By turning this screw the user pressurises a hydraulic chuck. It runs in an M10 × 1.25 thread in the body, 17 mm long; the thread's mouth is the datum. It pushes a piston with a flat 5 mm crown. The crown lies 6.5 inside the mouth when released and 16.5 inside when clamped, eight turns later.

The oil pushes back with 5 kN. A user who leans on the 5 mm hexagon key can reach 16 N m against the piston's hard stop, which puts 15.5 kN through the screw. Clamped, the screw may stand at most 2 mm outside the mouth; released, it must still be held by its thread. It lives among chips and coolant and is greased now and then. 2,000 a year are needed.

Length is the first choice. At 12 mm the screw lies 4.5 inside the thread's mouth when clamped, and about 9.7 mm of full thread carries the load. Released, it still has 5 mm of full thread in the body, or four turns.

The point has a 1.5 mm chamfer. It leaves a 7 mm flat, enough to cover the piston's 5 mm crown, and keeps the screw off the last, shallow threads left by the tap.

The socket is 5.06 across flats and 5 deep, for the key. A 5.2 mm pilot hole goes on to 6.5 so that the broach's chips have room. Under its drill point 3.9 mm of solid steel remains to take the thrust. The hole is blind, so no dirt gets through to the piston.

I turn and thread it from 42CrMo4 bar, broach it, then harden it for the key and blacken it against rust.

The part in CadQuery (millimetres):

```python
"""Clamping screw. The origin is the middle of the socket end, 5.5 mm outside the thread's mouth when released; z points out of the body."""

from math import cos, radians, tan
import cadquery as cq

CHAMFER = 0.8
SCREW_M = 10
SCREW_KEY = 5
SCREW_L = 12
POINT_L = 1.5
SOCKET_L = 5
SOCKET_HOLE_L = 6.5
KEY_PLAY, PILOT_OVER, MOUTH = 0.06, 0.2, 1.25  # play and pilot hole over the key; countersink as a multiple of it
DRILL_ANGLE = 118


def point(d, angle=DRILL_ANGLE):
    """Height of a cone of this diameter: a drill's point, unless the angle is given."""
    return d / 2 / tan(radians(angle / 2))


pilot_d = SCREW_KEY + PILOT_OVER
mouth_d = MOUTH * SCREW_KEY

# Pilot hole with a drill's point and a 90 degree countersink
pilot = (
    cq.Workplane("XZ")
    .polyline([
        (0, 0),
        (mouth_d / 2, 0),
        (pilot_d / 2, point(pilot_d, 90) - point(mouth_d, 90)),
        (pilot_d / 2, -SOCKET_HOLE_L),
        (0, -SOCKET_HOLE_L - point(pilot_d)),
    ])
    .close()
    .revolve(360, (0, 0), (0, 1))
)

# The room that a key takes, with corners on the X axis
hexagon = (
    cq.Workplane("XY")
    .polygon(6, (SCREW_KEY + KEY_PLAY) / cos(radians(30)))
    .extrude(-SOCKET_L)
)

screw = (
    cq.Workplane("XY")
    .circle(SCREW_M / 2)
    .extrude(-SCREW_L)
    .faces("<Z").edges().chamfer(POINT_L)
    .faces(">Z").edges().chamfer(CHAMFER)
    .cut(pilot)
    .cut(hexagon)
)

result = screw
```
